To measure a motor's rotation, a disc magnet, 6 × 2.5 mm and magnetised across, must turn in front of a sensor chip. This hub carries it on the motor's rear shaft, which is 6 mm in diameter, has a flat 2.5 mm from its axis and stands 7 mm out of the motor. The chip's face lies 4.9 mm beyond the shaft's end and reads a magnet from 0.5 to 3 mm away. A dust cap with a 16 mm opening is slipped over the hub afterwards. Speed is up to 1,875 rpm, with no load to speak of; 500 a year.

Steel round the magnet would draw its field away from the chip, so the hub is brass, which also turns quickly from bar.

The gap should come out right without a gauge. The shaft's bore is 6 mm deep and ends at a 1 mm floor, so the hub stops on the shaft's end, with 1 mm left to the motor. Floor and magnet take 3.5 of the 4.9 mm, which leaves a gap of 1.4 mm, well inside the chip's range.

The magnet is glued flush into a 6.05 mm seat. A 3 mm hole through the floor lets the air out from under it. An M3 set screw bears on the flat. At 14 mm across, the hub buries a 4 mm long screw completely and still passes the cap's opening with 1 mm all round.

CAD program (CadQuery, mm):

```python
"""Encoder hub."""

import cadquery as cq

TAIL_D = 6
MAGNET_D = 6
MAGNET_T = 2.5
CODE_HUB_D, CODE_BORE_L, CODE_FLOOR, CODE_VENT, CODE_M = 14, 6, 1, 3, 3  # the hub stops on the shaft's end

CODE_HUB_END, MAGNET_SEAT_D = CODE_FLOOR + MAGNET_T, MAGNET_D + 0.05

hub = (
    cq.Workplane("XY", origin=(0, 0, -CODE_BORE_L))
    .circle(CODE_HUB_D / 2)
    .extrude(CODE_BORE_L + CODE_HUB_END)
    .faces("<Z").workplane().hole(TAIL_D, CODE_BORE_L)
    .faces(">Z").workplane().hole(MAGNET_SEAT_D, MAGNET_T)
    .faces(">Z").workplane().hole(CODE_VENT)
    .faces("<Z or >Z").edges().chamfer(0.3)
)

screw_hole = (
    cq.Workplane("XZ", origin=(0, CODE_HUB_D / 2, -CODE_BORE_L / 2))
    .circle(CODE_M / 2)
    .extrude(CODE_HUB_D / 2 - 1)
)

result = hub.cut(screw_hole)
```
